Each side of the rover has a rocker whose front arm slopes down at 23° to a steered wheel. This part is that arm.

Distances run along the arm from the point where the rocker's two arms meet:

- Hub socket: bore 15.1 mm, floor at 12, mouth at 31. A 3 mm spring pin crosses it level, from side to side, at 23.
- Leg clamp: bore 15.1 mm, 20 mm long, centred at 176. Its 3 mm spring pin crosses at right angles to the first. These pins alone set the wheel's angles.

The worst load is 59 N upward at the wheel, 162 mm ahead of the meeting point and 74 mm outboard of the arm. Four a year, left and right alike.

A wheel that stands outboard twists the arm as well as bending it, and a round tube takes both. Drawn 6063-T6, 15 mm outside with a 1.5 mm wall, fits the sockets and needs only a saw and a drill.

At the socket's mouth the load bends the tube with 59 × 133.5 = 7.9 N m, or 40 MPa, and twists it with 59 × 74 × cos 23° = 4.0 N m, or 10 MPa. Together that is about a quarter of yield.

The tube is 173.5 mm long. It starts 0.5 mm short of the socket's floor, so the pin places it and not the saw cut. It ends flush with the clamp, which grips over its full length.

Both pin holes are 3 mm, 10.5 mm from the upper end and 10 mm from the lower, a quarter turn apart. The upper pin lies level, so its holes sit where the bending stress is low.

The part in build123d (millimetres):

```python
"""Rocker front tube. Z runs down the arm from the tube's upper end, 12.5 from the point where the two arms meet; X lies level, from side to side."""

from functools import cache
from math import cos, radians, sin, tan
from build123d import *

CORNER_X, TRACK_Y = 162, 200  # steering axes from the middle axle and from the centre line
MIDDLE_Y = 208
ROCKER_Y, BOGIE_Y, BOGIE_X = 131, 152, -84
ARM_ANGLE = 23  # all eight suspension tubes slope alike
CROSS_Z = 149  # cross tubes of the corner legs
ROCKER_APEX_Z = CROSS_Z + CORNER_X * tan(radians(ARM_ANGLE))
BOGIE_Z = ROCKER_APEX_Z + BOGIE_X * tan(radians(ARM_ANGLE))
MIDDLE_CROSS_Z = BOGIE_Z + BOGIE_X * tan(radians(ARM_ANGLE))
BRACKET_TOP = 132
HOUSING_SEAT = 14
TUBE_D = 15
TUBE_WALL = 1.5
SLEEVE_L = 20
SLEEVE_PIN_AT = SLEEVE_L / 2  # a spring pin through each sleeve and its tube sets camber, caster, toe and track
SOCKET_FLOOR = 12
CROSS_PIN_AT = 23
CROSS_PIN_D = 3
TUBE_START = SOCKET_FLOOR + 0.5  # the pin places a tube, clear of its socket's floor
UP = (0, 0, 1)
ON_FLOOR = (Align.CENTER, Align.CENTER, Align.MIN)


def drill(at, along, d, depth, lead=0):
    """A hole, with a 90 degree lead-in or countersink."""
    with Locations(Plane(at, z_dir=along)):
        Cylinder(d / 2, depth, align=ON_FLOOR, mode=Mode.SUBTRACT)
        if lead:
            Cone(d / 2 + lead, d / 2, lead, align=ON_FLOOR, mode=Mode.SUBTRACT)


def disc(d, z0, z1, mode=Mode.ADD):
    with Locations((0, 0, z0)):
        Cylinder(d / 2, z1 - z0, align=ON_FLOOR, mode=mode)


TUBE_LENGTH = {name: run / cos(radians(ARM_ANGLE)) - TUBE_START + past for name, run, past in (
    ("Rocker front tube", CORNER_X, SLEEVE_L / 2), ("Rocker rear tube", -BOGIE_X, -TUBE_START),
    ("Bogie front tube", -BOGIE_X, SLEEVE_L / 2), ("Bogie rear tube", CORNER_X + BOGIE_X, SLEEVE_L / 2))}
COPED_LENGTH = {"Front cross tube": TRACK_Y - HOUSING_SEAT - ROCKER_Y, "Rear cross tube": TRACK_Y - HOUSING_SEAT - BOGIE_Y,
                "Middle cross tube": MIDDLE_Y + SLEEVE_L / 2 - BOGIE_Y, "Middle post": MIDDLE_CROSS_Z - BRACKET_TOP}


def tube_pins(name):
    """Each pin hole's height and its angle from X. A cross tube has two: one serves the left side, one the right."""
    if name in COPED_LENGTH:
        angles = {"Middle post": (), "Middle cross tube": (90 - ARM_ANGLE, 90 + ARM_ANGLE)}.get(name, (-ARM_ANGLE, ARM_ANGLE))
        return [(COPED_LENGTH[name] - SLEEVE_PIN_AT, angle) for angle in angles]
    first, length = CROSS_PIN_AT - TUBE_START, TUBE_LENGTH[name]
    return [(first, 0), (length - first, 0) if name == "Rocker rear tube" else (length - SLEEVE_PIN_AT, 90)]


def tube_holes(name):
    """Where each pin hole enters, and its direction."""
    ways = [(z, cos(radians(angle)), sin(radians(angle))) for z, angle in tube_pins(name)]
    return [((-x * TUBE_D / 2, -y * TUBE_D / 2, z), (x, y, 0)) for z, x, y in ways]


@cache
def make_arm_tube(name):
    with BuildPart() as tube:
        disc(TUBE_D, 0, TUBE_LENGTH[name])
        drill((0, 0, 0), UP, TUBE_D - 2 * TUBE_WALL, TUBE_LENGTH[name])
        for at, along in tube_holes(name):
            drill(at, along, CROSS_PIN_D, TUBE_D)
    return tube.part


result = make_arm_tube('Rocker front tube')
```
